Below a robot's left arm opening, the side of the breastplate needs a dark trim panel. The opening takes a ring of 100 mm outside diameter; use its centre as the datum. The breastplate ends on a vertical seam 0.3 mm ahead of that centre, and the panel must not cross it, since the front comes off for service. The shell's side is about 112 mm from the chest's mid-plane at the seam and curves in toward the front; its surface file is supplied. It has a 2.7 mm hole 38 mm ahead and 62 mm below the datum, and a 2.7 × 3.7 mm slot 14 mm ahead and 75 mm below, pointing at the hole. The hanging arm's cover comes very close, so the panel may stand no more than 2 mm off the shell. Twenty a year, for indoor use.

The arm's cover decides the thickness. The panel is 1.65 mm thick on a 0.15 mm glue line, so it stands 1.8 mm off the shell, inside the 2 mm allowed. PA12 prints well at that thickness, follows the shell's curve and is painted afterwards.

The top edge is an arc of 50.15 mm radius, which clears the ring by 0.15 mm. From there the panel reaches down to 88 mm below the datum. In front it narrows to a thin horn beside the ring. Its rear edge lies on the seam's front side, so nothing bridges the two chest shells.

Two 2.4 mm pegs point inward, 27 mm apart. The round hole locates the panel against the ring, and the slot holds its angle and absorbs shrinkage.

CAD program (CadQuery, mm):

```python
"""Left armpit panel. x runs outward from the chest's mid-plane, y to the back and z up from the floor; the ring's centre, the datum, lies at y = 8, z = 1380."""

import math
import cadquery as cq

PANEL = 1.8  # panels bonded on the shells
BOND = 0.15  # glue line
TRIM_PEG_D, TRIM_PEG_L = 2.4, 2.2  # a panel's pegs reach so far into a shell
SEAM = 0.6  # between two half shells
FAR = 400  # beyond any piece
SHOULDER_Y = 8
SHOULDER_Z = 1380
BUST, BUST_R, BUST_UP = (65, -66, 1260), 58, 78
CHEST_ROWS = ((1168, 104, -90, 81, 2.4, 0, 0), (1200, 106, -91, 82, 2.4, 0, 0), (1235, 109, -92, 86, 2.5, 0, 0), (1270, 112, -92, 89, 2.6, 0, 0), (1305, 112, -88, 89, 2.7, 0, 2), (1340, 110, -80, 86, 2.8, 0, 4),
              (1370, 108, -66, 79, 2.8, 0, 6), (1400, 105, -49, 70, 2.7, 0, 8), (1422, 98, -38, 62, 2.5, 0, 10), (1437, 81, -33, 57, 2.2, 0, 11), (1450, 59, -32, 53, 2.1, 0, 10))
NECK_ROWS = ((1466, 44, -32, 50, 2, 0, 9), (1485, 41, -33, 49, 2, 0, 8), (1515, 41, -33, 49, 2, 0, 8), (1540, 35, -27, 43, 2, 0, 8))
LEVELS, POINTS, CROWD = 46, 56, 0.35
ARMHOLE_X = 85
RING_D = 100
FRONT_EDGE = SHOULDER_Y - SEAM / 2
ARMPIT = ((-44, 1366), (-46, 1328), (-32, 1300), (-14, 1292), (FRONT_EDGE, 1292), (FRONT_EDGE, 1366))
TRIM_PEGS = ((-30, 1318), (-6, 1305))


def even(rows, count):
    """Sections at even steps on curves that pass through the rows without overshoot."""
    steps = [math.hypot(b[0] - a[0], max(abs(v - u) for u, v in zip(a[1:4], b[1:4]))) for a, b in zip(rows, rows[1:])]
    rates = [[(v - u) / h for u, v in zip(a, b)] for a, b, h in zip(rows, rows[1:], steps)]
    slopes = [rates[0], *([2 * p * q / (p + q) if p * q > 0 else 0 for p, q in zip(a, b)] for a, b in zip(rates, rates[1:])), rates[-1]]
    out = []
    for i in range(count):
        s, k = i * sum(steps) / (count - 1), 0
        while k < len(steps) - 1 and s > steps[k]:
            s, k = s - steps[k], k + 1
        t, h = s / steps[k], steps[k]
        out.append([(1 + 2 * t) * (1 - t) ** 2 * a + t * (1 - t) ** 2 * h * p + t * t * (3 - 2 * t) * b + t * t * (t - 1) * h * q for a, b, p, q in zip(rows[k], rows[k + 1], slopes[k], slopes[k + 1])])
    return out


def soft_max(a, b, blend):
    h = max(blend - abs(a - b), 0) / blend
    return max(a, b) + h * h * blend / 4


def bump(x, z, x0, z0, wide, high):
    return math.exp(-((x - x0) / wide) ** 2 - ((z - z0) / high) ** 2)


def chest_relief(p):
    """The breastplate's two domes, and the collar bones in the skin."""
    if p.y > 0:
        return p
    r = math.hypot(p.x, p.y)
    along = (abs(p.x) * BUST[0] + p.y * BUST[1]) / r
    rise = (p.z - BUST[2]) * (BUST_R / BUST_UP if p.z > BUST[2] else 1)
    chord = BUST_R ** 2 - rise ** 2 - (BUST[0] ** 2 + BUST[1] ** 2 - along ** 2)
    out = soft_max(r, along + math.sqrt(chord), 9) if chord > 0 else r
    bones = 3 * bump(abs(p.x), p.z - 0.15 * abs(p.x), 42, 1411, 28, 8) - 2.5 * bump(p.x, p.z, 0, 1424, 13, 12)
    return cq.Vector(p.x * out / r, p.y * out / r - bones, p.z)


def section(row):
    """Points round one section, from the back, closer together in front."""
    z, half, front, back, n, x, mid = row
    points = []
    for k in range(POINTS):
        t = math.pi * ((2 * k + 1) / POINTS - 1)
        t -= CROWD * math.sin(t)
        across, ahead = math.sin(t), math.cos(t)
        depth = mid - front if ahead > 0 else back - mid
        r = (abs(across) ** n + abs(ahead) ** n) ** (-1 / n)
        points.append(chest_relief(cq.Vector(x + half * r * across, mid - depth * r * ahead, z)))
    return points


def contours():
    """Each section of the chest: its points, their level normals, and how far the surface leans out at each."""
    rings, found = [section(row) for row in even(CHEST_ROWS + NECK_ROWS, LEVELS)], []
    for i, ring in enumerate(rings):
        below, above = rings[max(i - 1, 0)], rings[min(i + 1, len(rings) - 1)]
        normals = [(ring[(k + 1) % len(ring)] - ring[k - 1]).cross(cq.Vector(0, 0, 1)).normalized() for k in range(len(ring))]
        found.append((ring, normals, [(a - b).dot(n) / (a.z - b.z) for a, b, n in zip(above, below, normals)]))
    return found


def hull(grow=0):
    """The chest as a solid, grown square to its surface."""
    wires = []
    for ring, normals, slopes in contours():
        mean = sum(slopes) / len(slopes)
        lift = -grow * mean / math.hypot(1, mean)
        points = [p + n * (grow * math.hypot(1, s) + s * lift) + cq.Vector(0, 0, lift) for p, n, s in zip(ring, normals, slopes)]
        wires.append(cq.Wire.assembleEdges([cq.Edge.makeSpline(points, periodic=True, parameters=list(range(len(points) + 1)))]))
    return cq.Solid.makeLoft(wires)


def trim_peg(body, y, z):
    """A peg along x, where the panel lies on the body."""
    inside = cq.Edge.makeLine(cq.Vector(0, y, z), cq.Vector(FAR, y, z)).intersect(body)
    x = max(v.X for v in inside.Vertices())
    r = TRIM_PEG_D / 2
    return (
        cq.Workplane("XY", origin=(x, y, z))
        .polyline([(-TRIM_PEG_L, 0), (-TRIM_PEG_L, r - 0.3), (0.3 - TRIM_PEG_L, r), (8, r), (8, 0)])
        .close()
        .revolve(360, (0, 0, 0), (1, 0, 0))
    )


armhole = cq.Workplane("YZ", origin=(ARMHOLE_X, SHOULDER_Y, SHOULDER_Z)).circle(RING_D / 2 + BOND).extrude(FAR)
zone = cq.Workplane("YZ", origin=(ARMHOLE_X + 5, 0, 0)).polyline(ARMPIT).close().extrude(FAR - ARMHOLE_X - 5).cut(armhole)

chest = hull()
pegs = [trim_peg(chest, y, z).val() for y, z in TRIM_PEGS]
inner = hull(BOND).cut(*pegs)

result = cq.Workplane(obj=hull(PANEL)).intersect(zone).cut(cq.Workplane(obj=inner))
```
